- Insulating body of a solar cable socket. It locks into a plug; 2,000,000 a year.
- Datum: the shoulder that meets the plug's mouth.
- Plug, ahead of datum: mouth 9.7 mm by 5 deep, bore 8.1 to 23 deep. Two opposite passages, 5.75 to 8.1 mm off axis and 6 wide, open into notches 7 to 12.5 deep. Their catches lean 20°.
- O-ring 7 × 1.5 mm, squeezed about 20%.
- Contact: 5.2 mm across, front end 20.5 ahead; needs a forward stop and an entry for a 4 mm pin. Barbs 5.9 across, 4 to 6 behind; crimp end 16.5 behind.
- Spring sleeve: 7.9 mm free, 5.3 long, front end 6.1 behind.
- Nut: M15 × 1.5, stops 12.5 behind, 3 N·m.
- At the rear end, 20.5 behind: seal foot 11.2 × 2.5 mm, squeezed 20%; clamp ring with eight teeth, 16° by 0.8 mm.
- 80 N pull; outdoors, -40 to 105 °C, V-0.

The latch has to flex and the body has to insulate, so both are moulded in one piece of flame-retardant polycarbonate. The mould parts through the arms, which lets hooks, thread and O-ring groove release sideways.

Two arms, 11.6 mm long and 1.1 thick beyond a 1.4 mm root, carry hooks that reach 8.85 mm off axis. They bend 0.75 mm to enter, at most 2.5% strain. The hooks' backs lean 20° to match the catches, so a pull does not roll them inward.

The nose is 8.0 mm across and 22 long, with flats of 7.5 that leave about 1 mm of wall round the contact. A lip 1.1 mm thick stops the contact 0.4 mm past its click; its 4.4 mm hole admits the pin.

The O-ring sits on a 7.4 mm root. Behind, the bore steps up toward the rear: 6.2 mm for the barbs, 7.6 to grip the sleeve, 8.6 for the crimp and 11.4 by 2 deep for the seal. Each step is drafted for the core. Side pockets keep the walls even.

The part in CadQuery (millimetres):

```python
"""Socket housing: x runs forward from the back of the collar, so the brief's datum, the shoulder, lies at x = 12.5; the arms lie on +y and -y."""

import cadquery as cq
from math import radians, tan

DRAFT, BORE_DRAFT, GUIDE_DRAFT, PLAY, LEAD_IN = 1, 0.5, 0.25, 0.1, 0.4
BODY_D, BODY_FLATS, COLLAR_L = 18.8, 11, 1.7
WAIST_D, WAIST_FROM, WAIST_RAMP, SLEEVE_D = 13.8, 6.5, 2.2, 12
POCKET_Y, POCKET_RIM, POCKET_R, POCKET_WEB = 7.2, 0.45, 0.4, 2
PAD_D, PAD_H, PAD_Y, PADS_AT = 1.5, 0.15, 6, (7.6, 14.5, 20.3)  # ejector pads in the pockets; only the first place is used here
THREAD_D, PITCH, THREAD_DEPTH, OPEN_TURNS = 15, 1.5, 0.8, 2  # M15 x 1.5
THREAD_L = 8  # as on cable glands: four to five turns bear
SEAT_D, SEAT_L = 11.4, 2  # seat of the cable seal
CRIMP_ROOM_D, RETAINER_BORE_D, BARB_ROOM_D, CONTACT_BORE_D = 8.6, 7.6, 6.2, 5.4
RETAINER_FROM, RETAINER_TO, BARB_ROOM_TO = 1.1, 6.4, 8.6
OVERTRAVEL = 0.4  # how far a contact can go on past its click
SOCKET_L, SOCKET_WAIST_TO, SOCKET_POCKET_TO = 12.5, 9, 10
NOSE_D, NOSE_L, NOSE_BEVEL, STEP_D, STEP_L, STEP_RAMP = 8, 22, 0.3, 9.2, 4.5, 0.5
NOSE_FLATS = 7.5
RING_AT = 2.7
GROOVE_D, GROOVE_W, GROOVE_DRAFT = 7.4, 1.9, 3  # the ring is stretched 6%, and squeezed 20% in the mouth
ARM_L, ARM_W, ARM_T, ARM_Y, ARM_KNEE, ARM_SPLAY, ARM_ROOT = 11.6, 5.5, 1.1, 6.3, 3, 8, 0.3
HOOK_AT, HOOK_Y, HOOK_LAND, HOOK_TIP, HOOK_MARK_D = 7.3, 8.85, 0.9, 0.6, 1.2
HOOK_RAKE = 20  # hook and catch lean into each other, so that a pull draws the hook outward
LIP_HOLE_D = 4.4
PASSAGE_TO = 8.1
CLAWS = 8
TOOTH_L = 0.8
TOOTH_GAP_ARC = 20
BARB_AT = 10.5
SOCKET_CONTACT_L = 37
BODY_R = BODY_D / 2
CONTACT_SEAT = RETAINER_TO + PLAY - BARB_AT  # where a contact's crimp end lies in its housing
LIP_AT = CONTACT_SEAT + SOCKET_CONTACT_L + OVERTRAVEL


def rise(run, angle):
    return run * tan(radians(angle))


def drafted(start, end, diameter, draft=BORE_DRAFT):
    """The outline of a length of bore that narrows to its diameter at the end."""
    return (start, diameter / 2 + rise(abs(end - start), draft)), (end, diameter / 2)


def turned(*outline, arc=360):
    """The solid of an (x, radius) outline about the x axis; a sector is centred on +z."""
    solid = cq.Workplane("XZ").polyline(outline).close().revolve(arc, (0, 0, 0), (1, 0, 0))
    return solid.rotate((0, 0, 0), (1, 0, 0), -arc / 2)


def thread_groove():
    """One turn of the thread's groove."""
    crest, root = THREAD_D / 2 + PLAY, THREAD_D / 2 - THREAD_DEPTH
    half = PITCH / 8 + rise(crest - root, 30)
    turn = cq.Wire.makeHelix(PITCH, PITCH, crest)
    groove = (
        cq.Workplane("XZ")
        .polyline([(root, -PITCH / 8), (crest, -half), (crest, half), (root, PITCH / 8)])
        .close()
        .sweep(cq.Workplane(obj=turn), isFrenet=True)
    )
    return groove.rotate((0, 0, 0), (0, 1, 0), -90)


def housing_body(length, waist_to, pocket_to):
    """Thread, collar, cone, waist, flats and four pockets."""
    groove = thread_groove()
    body = cq.Workplane("YZ").circle(THREAD_D / 2).extrude(-THREAD_L).faces("<X").edges().chamfer(LEAD_IN)
    # The turns that lie open between collar and nut; the rest of the thread is moulded too, but drawn plain
    for k in range(-1, OPEN_TURNS):
        body = body.cut(groove.translate((-k * PITCH, 0, 0)))
    flats = (
        cq.Workplane("YZ", origin=(COLLAR_L, 0, 0))
        .circle(BODY_R)
        .extrude(length - COLLAR_L)
        .intersect(cq.Workplane().box(3 * length, 2 * BODY_D, BODY_FLATS))
    )
    body = body.union(flats).union(
        turned((-rise(BODY_R, DRAFT), 0), (0, BODY_R), (COLLAR_L, BODY_R), (WAIST_FROM, WAIST_D / 2), (waist_to, WAIST_D / 2),
               (waist_to + WAIST_RAMP, SLEEVE_D / 2), (length, SLEEVE_D / 2), (length, 0))
    )
    inner = (WAIST_D**2 - BODY_FLATS**2) ** 0.5 / 2 + POCKET_RIM
    outline = [(pocket_to, inner), (pocket_to, POCKET_Y), (COLLAR_L + 3 * POCKET_RIM, POCKET_Y),
               (WAIST_FROM + POCKET_RIM / 2, inner)]
    pockets = (
        cq.Workplane(cq.Plane(origin=(0, 0, BODY_FLATS / 2), xDir=(1, 0, 0), normal=(0, 0, -1)))
        .placeSketch(cq.Sketch().polygon(outline + outline[:1]).vertices().fillet(POCKET_R))
        .extrude((BODY_FLATS - POCKET_WEB) / 2, taper=DRAFT)
        .mirror("XZ", union=True)
        .mirror("XY", union=True)
    )
    return body.cut(pockets)


def ejector_pads(*places):
    return (
        cq.Workplane()
        .pushPoints([(x, y) for x in places for y in (PAD_Y, -PAD_Y)])
        .circle(PAD_D / 2)
        .extrude(POCKET_WEB / 2 + PAD_H, both=True)
    )


def rear_bore(contact_to):
    """Notches for the claw ring, seal seat, room for the crimp, retainer seat, room for the barbs, and the contact's bore."""
    outline = (*drafted(-THREAD_L, SEAT_L - THREAD_L, SEAT_D), *drafted(SEAT_L - THREAD_L, RETAINER_FROM, CRIMP_ROOM_D),
               *drafted(RETAINER_FROM + LEAD_IN, RETAINER_TO, RETAINER_BORE_D), *drafted(RETAINER_TO, BARB_ROOM_TO, BARB_ROOM_D),
               *drafted(BARB_ROOM_TO + LEAD_IN, contact_to, CONTACT_BORE_D, GUIDE_DRAFT))
    floor, top = TOOTH_L + PLAY - THREAD_L, THREAD_D / 2 + PLAY
    bore = turned((-THREAD_L, 0), *outline, (contact_to, 0))
    notch = turned((-THREAD_L, 1), (-THREAD_L, top), (floor, top), (floor, 1), arc=TOOTH_GAP_ARC)
    for k in range(CLAWS):
        bore = bore.union(notch.rotate((0, 0, 0), (1, 0, 0), k * 360 / CLAWS))
    return bore


def socket_bore():
    """Ends at the lip that stops the socket contact."""
    return rear_bore(LIP_AT)


def socket_entry():
    """The hole in the lip, with a lead-in for the pin."""
    tip = SOCKET_L + NOSE_L
    return turned((tip, 0), (tip, LIP_HOLE_D / 2 + LEAD_IN), *drafted(tip - LEAD_IN, LIP_AT, LIP_HOLE_D), (LIP_AT, 0))


tip, step, back = SOCKET_L + NOSE_L, SOCKET_L + STEP_L, SOCKET_L - rise(BODY_R, BORE_DRAFT)
near, far = (SOCKET_L + RING_AT + way * GROOVE_W / 2 for way in (-1, 1))
flank = rise((STEP_D - GROOVE_D) / 2, GROOVE_DRAFT)
nose = turned(
    (step, 0), (step, NOSE_D / 2), (tip - NOSE_BEVEL, NOSE_D / 2), (tip, NOSE_D / 2 - NOSE_BEVEL), (tip, 0)
).intersect(cq.Workplane().box(3 * tip, NOSE_FLATS, BODY_D))
# Step with the O-ring's groove
nose = nose.union(
    turned((back, 0), (back, STEP_D / 2), (near - flank, STEP_D / 2), (near, GROOVE_D / 2), (far, GROOVE_D / 2),
           (far + flank, STEP_D / 2), (step, STEP_D / 2), (step + STEP_RAMP, NOSE_FLATS / 2 - PLAY), (step + STEP_RAMP, 0))
)

housing = housing_body(SOCKET_L, SOCKET_WAIST_TO, SOCKET_POCKET_TO).union(ejector_pads(PADS_AT[0]))
# Draft on the shoulder
shoulder = (
    cq.Workplane("XZ")
    .polyline([(SOCKET_L, 0), (back, -BODY_R), (step, 0), (back, BODY_R)])
    .close()
    .extrude(BODY_D, both=True)
)
housing = housing.cut(shoulder).union(nose)

# Latch arms
tip_y, hook_y = (ARM_Y + rise(x - ARM_KNEE, ARM_SPLAY) for x in (ARM_L, HOOK_AT))
hook_back = [(HOOK_AT + rise(PASSAGE_TO - y, HOOK_RAKE), y) for y in (HOOK_Y, hook_y + ARM_T)]
arm_outline = [(-PLAY, ARM_Y), (ARM_KNEE, ARM_Y), (ARM_L, tip_y), (ARM_L, tip_y + HOOK_TIP),
               (HOOK_AT + HOOK_LAND, HOOK_Y), *hook_back,
               (ARM_KNEE, ARM_Y + ARM_T), (-PLAY, ARM_Y + ARM_T + ARM_ROOT)]
upper = cq.Workplane().polyline(arm_outline).close().extrude(ARM_W / 2, taper=DRAFT)
# The lower half keeps sharp inner corners
middle = cq.Wire.makePolygon([cq.Vector(*point) for point in arm_outline], close=True)
bottom = middle.offset2D(-rise(ARM_W / 2, DRAFT), "intersection")[0].translate(cq.Vector(0, 0, -ARM_W / 2))
lower = cq.Workplane(obj=cq.Solid.makeLoft([middle, bottom], True))
arm = upper.union(lower).translate((SOCKET_L, 0, 0))
housing = housing.union(arm).union(arm.mirror("XZ"))

# Ejector marks on the hooks
for z in (ARM_W / 2, -ARM_W / 2):
    marks = (
        cq.Workplane("XY", origin=(SOCKET_L + HOOK_AT + HOOK_LAND, 0, z))
        .rarray(1, HOOK_Y + hook_y, 1, 2)
        .circle(HOOK_MARK_D / 2)
        .extrude(PAD_H, both=True)
    )
    housing = housing.cut(marks)

result = housing.cut(socket_bore()).cut(socket_entry())
```
